Design the ring that closes the output bearing of a small reducer and carries its shaft seal. Heights start at the race it presses on, a ring of 21.7 mm bore and 25 mm outside.

Around it, the housing has a 25 mm bore up to 0.8 mm, a 26.3 mm relief above it, and an M26 x 0.5 thread from 1.9 to 5.1 mm. Inside turns a 20 mm hub. The bearing's cage, 19.7 to 21.3 mm in diameter, rises to 0.2 mm.

The lip seal is 20 x 24 x 2.5 mm and goes in from the output end, once the ring is tight. Above it turns a disc with a 23.4 mm pad, whose face is at 4.9 mm; the disc itself, 25 mm wide, starts at 5.7 mm.

The shaft may pull outward with 630 N, and the race must never lift. Grease inside, room air outside. Quantity: 1,500 a year.

The clamp force sets the thread's job. Tightened to 8 N m, M26 x 0.5 gives about 8 / (0.2 x 0.026) = 1,540 N, well over the 630 N pull. Threadlocker keeps the ring from working loose and closes the thread to grease. C45 is strong enough and turns well from tube; blackening protects the visible rim.

A 24.98 mm nose, 1.5 mm tall, enters the housing's bore on the last turns and centres the ring there. Its end face is recessed by 0.4 mm inside 21.7 mm, which leaves the cage 0.2 mm of room.

The seal's seat is 24 mm wide and 3.4 mm deep. The seal fills 2.5 mm, and the pad dips into the rest, where it shields the lip. The ring is 5.5 mm tall, 0.2 mm short of the disc.

Four notches for a tube key lie in the seat's floor. The key works before the seal is pressed in, and the seal then covers them.

The part in OpenSCAD (millimetres):

```openscad
// Retainer.

$fn = 96;

edge = 0.2;  // chamfer on plain edges
lead_in = 0.3;  // chamfer on pilots, seats and thread starts
slip = 0.02;  // a pilot that plays no part in centring the gear is this much under its H7 bore
fine_d = 26;
race_d = 25;
race_bore = 21.7;
retainer_h = 5.5;
retainer_bore = 20.6;
retainer_nose_h = 1.5;
cage_room = 0.4;
seal_d = 24;
seal_seat_depth = 3.4;
// notches for a tube key, 8 N m
key_w = 1.6;
key_depth = 1.2;
key_circle = 21.8;
key_count = 4;

eps = 0.01;

// Points [radius, z] of a turned section, from corners [diameter, z] or [diameter, z, chamfer].
function outline(corners) =
    let (n = len(corners), points = [for (c = corners) [c[0] / 2, c[1]]])
    [for (k = [0 : n - 1])
        let (p = points[k], ends = [points[(k + n - 1) % n], points[(k + 1) % n]])
        each len(corners[k]) > 2
            ? [for (q = ends) p + (q - p) / norm(q - p) * corners[k][2]]
            : [p]];

// A turned piece about Z.
module turned(corners) {
    rotate_extrude()
        polygon(outline(corners));
}

module key_slot() {
    hull()
        for (x = [key_circle / 2 - key_w, key_circle / 2])
            translate([x, 0])
                circle(d = key_w);
}

floor_z = retainer_h - seal_seat_depth;

difference() {
    turned([
        [retainer_bore, cage_room],
        [race_bore, cage_room],
        [race_bore, 0],
        [race_d - slip, 0, lead_in],
        [race_d - slip, retainer_nose_h],
        [fine_d, retainer_nose_h, lead_in],
        [fine_d, retainer_h, edge],
        [seal_d, retainer_h, lead_in],
        [seal_d, floor_z],
        [retainer_bore, floor_z, edge]
    ]);

    for (k = [0 : key_count - 1])
        rotate([0, 0, k * 360 / key_count])
            translate([0, 0, floor_z - key_depth])
                linear_extrude(height = key_depth + eps)
                    key_slot();
}
```
